Needed: 400 fixed axles a year for the front idler of a rubber-tracked carrier. The axle stands between two fork legs, 10 mm thick, whose inner faces are 134 mm apart; each leg has an 11 mm hole on the axle's line, countersunk from outside for an M10 head. Two 6204 bearings with 20 mm bores slide onto it, centred 47 mm either side of the middle, with loose spacer tubes out to the legs. The belt loads the idler with up to 4.4 kN. The axle must come out without spreading the fork, and it works in mud.

If the axle entered the legs, the fork would have to be spread to free it. So it ends flush at their inner faces, 134 mm long, and a countersunk screw through each leg holds it. The screws' cones centre it.

C45 bar is turned and then ground to 19.96 mm, so that the bearings slide on after zinc plating. The ends are faced square, because the clamped joint carries the load by friction, and have 0.8 mm chamfers. Each is tapped M10, 22 deep; a 25 mm screw reaches 15 mm in.

The threads run under the bearings, so I check there. Each leg takes 2.2 kN, 20 mm from the bearing's middle: 44 N m on about 730 mm³ of bored section gives 60 MPa.

CAD program (FreeCAD, mm):

```python
"""Idler axle."""

import math
import FreeCAD as App
import Part
from FreeCAD import Vector

FRAME_W, PLATE_T = 150, 8
INSIDE = FRAME_W / 2 - PLATE_T                # axle's middle to a fork leg's inner face, which is in line with the inner face of the frame's 8 mm plate
BORE = 20
PIN_D = BORE - 0.04
LEAD_IN = 0.8
AXLE_SCREW = 10
AXLE_TAP = 22
PITCHES = {6: 1.0, 8: 1.25, 10: 1.5, 12: 1.75, 20: 2.5}  # ISO metric coarse threads
CORE_HOLES = {6: 5.0, 8: 6.8, 10: 8.5, 12: 10.2, 20: 17.5}


def drill(piece, at, along, diameter, depth, point=False):
    """Takes a hole out of the piece; point leaves the drill's cone at its end."""
    r = diameter / 2
    hole = Part.makeCylinder(r, depth, at, along)
    if point:
        tip = Part.makeCone(r, 0, r / math.tan(math.radians(59)), at + along * depth, along)
        hole = hole.fuse(tip)
    return piece.cut(hole)


def blind_thread(piece, at, along, size, depth):
    """A blind thread, with three pitches of core hole under it."""
    piece = drill(piece, at, along, size, depth)
    return drill(piece, at, along, CORE_HOLES[size], depth + 3 * PITCHES[size], point=True)


r = PIN_D / 2
axle = Part.makeCylinder(r, 2 * INSIDE, Vector(0, 0, -INSIDE))
axle = axle.makeChamfer(LEAD_IN, [e for e in axle.Edges if isinstance(e.Curve, Part.Circle)])
for way in (-1, 1):
    axle = blind_thread(axle, Vector(0, 0, -way * INSIDE), Vector(0, 0, way), AXLE_SCREW, AXLE_TAP)

result = axle.removeSplitter()
Part.show(result)
```
